The bell joins the magnet ring of a brushless motor to its shaft and gives the propeller a seat. Heights are in mm from the motor's mounting face, along the shaft.

- Shaft: a 7 mm collar ends at 17.6. Above it the seat is 5.03 mm in diameter, up to 19.7.
- Propeller hub: 13 mm across, clamped by a nut against the bell at 20.2.
- Steel ring: bore 26.2, outside 28.4, top edge at 16.7, bonded on.
- Fourteen magnets inside the ring, 1.3 thick, each spanning 18°, evenly spaced, with their tops at 15.3. The bell must set their spacing and height.
- Windings reach 17.0, within a radius of 10.4.
- Torque 0.2 N·m; thrust 17 N toward the mounting face; up to 36,000 rpm.
- The motor is flooded with salt water and must drain and cool.
- 4,000 a year.

At 36,000 rpm runout matters most, so spigot and bore are turned in one chucking. Aluminium 6061-T6 is light, and its own spin stress at the rim is only 2,700 × 53.5² = 7.7 MPa. It is anodised against salt water.

The 5.00 mm bore presses onto the 5.03 mm seat. The propeller's nut then clamps the bell against the collar, so thrust doesn't rely on the press fit. The hub is 2.6 mm thick and the web 1.6 mm, with 0.6 mm between web and windings.

A spigot of 26.16 mm centres the steel ring and leaves 0.02 mm all round for adhesive. Fourteen teeth, 1.5 mm wide and 1 mm high, are milled on its end. They stand in the gaps between magnets, which are at least 1.6 mm wide there. The floor between the teeth lies at 15.3 and stops the magnets.

Six windows let water out and air through. The spokes between them are about 3.7 mm wide.

The model, in CadQuery:

```python
"""Motor bell. Each magnet stands between two teeth of its spigot, and against the floor between them."""

import cadquery as cq

MOTOR_H = 20.2
POLES = 14
MAGNET_H = 7.5
MAGNET_ARC = 18
MAGNET_Z = 7.8
BELL_D = 28.4
RING_BORE = 26.2
RING_TOP = 16.7
MAGNET_TOP = MAGNET_Z + MAGNET_H
TOOTH_W, TOOTH_H = 1.5, 1  # the comb that spaces the magnets
SPIGOT_Z, SPIGOT_BORE = MAGNET_TOP - TOOTH_H, 24.4
BELL_FLOOR, BELL_RIM, BELL_TOP, SEAT_D = 17.6, 17.9, 19.2, 12
BELL_WINDOWS = 6
BELL_WINDOW = [(5.6, 0), (10.7, -4.6), (12.2, 0), (10.7, 4.6)]
STUD_D = 5


r, spigot = BELL_D / 2, RING_BORE / 2 - 0.02
bell = (
    cq.Workplane("XZ")
    .polyline([(STUD_D / 2, BELL_FLOOR), (SPIGOT_BORE / 2, BELL_FLOOR), (SPIGOT_BORE / 2, SPIGOT_Z), (spigot - 0.3, SPIGOT_Z), (spigot, SPIGOT_Z + 0.3), (spigot, RING_TOP), (r, RING_TOP),
               (r, BELL_RIM), (r - 1.3, BELL_TOP), (SEAT_D / 2 + 1, BELL_TOP), (SEAT_D / 2, MOTOR_H), (STUD_D / 2, MOTOR_H)])
    .close()
    .revolve(360, (0, 0, 0), (0, 1, 0))
)

window = (
    cq.Workplane("XY", origin=(0, 0, BELL_FLOOR))
    .polyline(BELL_WINDOW)
    .close()
    .extrude(MOTOR_H - BELL_FLOOR)
    .edges("|Z and (not >X)")
    .fillet(1.6)
    .edges("|Z and >X")
    .fillet(6)
)
for k in range(BELL_WINDOWS):
    bell = bell.cut(window.rotate((0, 0, 0), (0, 0, 1), k * 360 / BELL_WINDOWS))

teeth = (
    cq.Workplane("XY", origin=(0, 0, SPIGOT_Z))
    .polarArray(r, MAGNET_ARC / 2 + 180 / POLES, 360, POLES)
    .rect(5, TOOTH_W)
    .extrude(TOOTH_H)
)
gaps = cq.Workplane("XY", origin=(0, 0, SPIGOT_Z)).circle(r).extrude(TOOTH_H).cut(teeth)

result = bell.cut(gaps)
```
